We need a holder for the front bearing of a thin drive rod in a robot's wrist. It goes into the casting from the open side, already fitted to the rod, and must come out the same way.

Depths count from the casting's open face. A 42 mm recess is 1 mm deep, and a 34 mm bore runs on from there to 12 mm, into a greased gear room. The bearing is 6 × 19 × 6 mm and must lie at 10 to 16 mm. A screw with its washer, 10 mm across and 4 mm high, stands on the rod's end ahead of the bearing. A rubber cap, 19 × 6 mm, closes the front. An M5 set screw in the casting presses from the side at 6 mm. The moving hand leaves 8 mm free in front of the face.

A mitre gear loads the bearing with up to 45 N sideways and 12 N along the rod, at 4,480 rpm. Yearly number: 1,000.

With loads of 45 N, accuracy matters and strength does not, so the seat is turned from 6061-T6 bar. The bearing bore and circlip groove are cut in one chucking.

A 19 mm bore runs in from the front and stops at 16 mm depth against a shoulder with a 16 mm hole. The bearing rests there, and a circlip in front holds it, so thrust is taken both ways. The same 19 mm bore continues to the mouth, where it takes the rubber cap directly. Between cap and bearing there are 6 mm, enough for the 4 mm screw and washer.

Outside, the body is 33.96 mm for the 34 mm bore, a slip fit that lets rod and seat be drawn out together. A 40 mm flange, 3 mm thick, lands in the recess and sets the depth. It stands 2 mm proud of the face, well inside the 8 mm allowed. The side screw presses on a wall of about 7.5 mm, so it does not squeeze the bearing.

The part in CadQuery (millimetres):

```python
"""Rod seat. z runs into the casting, from the axis on which the hand swings. The casting's open face lies at z = 56, so a depth is z - 56."""

import cadquery as cq

FIT = 0.04  # clearance of a pilot or a slip fit, taken off the shaft
EDGE = 0.3  # chamfer of every free edge

THROAT = 56
CARTRIDGE_BORE = 34
CIRCLIP = (19, 20, 1)  # bore, groove diameter, thickness
CLIP_PLAY = 0.1
ROD_BEARING_AT = 66  # the bearing's front, 10 mm deep in the casting

front, flange_end, shoulder, back = THROAT - 2, THROAT + 1, 72, 74
flange, pilot = 40 / 2, (CARTRIDGE_BORE - FIT) / 2
seat, opening = 19 / 2, 16 / 2

# Points (radius, station), along the outside and back along the inside
body = (
    cq.Workplane("XZ")
    .polyline([
        (flange - EDGE, front),
        (flange, front + EDGE),
        (flange, flange_end - EDGE),
        (flange - EDGE, flange_end),
        (pilot, flange_end),
        (pilot, back - EDGE),
        (pilot - EDGE, back),
        (opening + EDGE, back),
        (opening, back - EDGE),
        (opening, shoulder + EDGE),
        (opening + EDGE, shoulder),
        (seat, shoulder),
        (seat, front + EDGE),
        (seat + EDGE, front),
    ])
    .close()
    .revolve(360, (0, 0), (0, 1))
)

# The groove of the circlip that bears on the bearing's front
d, groove, thick = CIRCLIP
clip_groove = (
    cq.Workplane("XY", origin=(0, 0, ROD_BEARING_AT - thick - CLIP_PLAY))
    .circle(groove / 2)
    .circle(d - groove / 2)
    .extrude(thick + CLIP_PLAY)
)

result = body.cut(clip_groove)
```
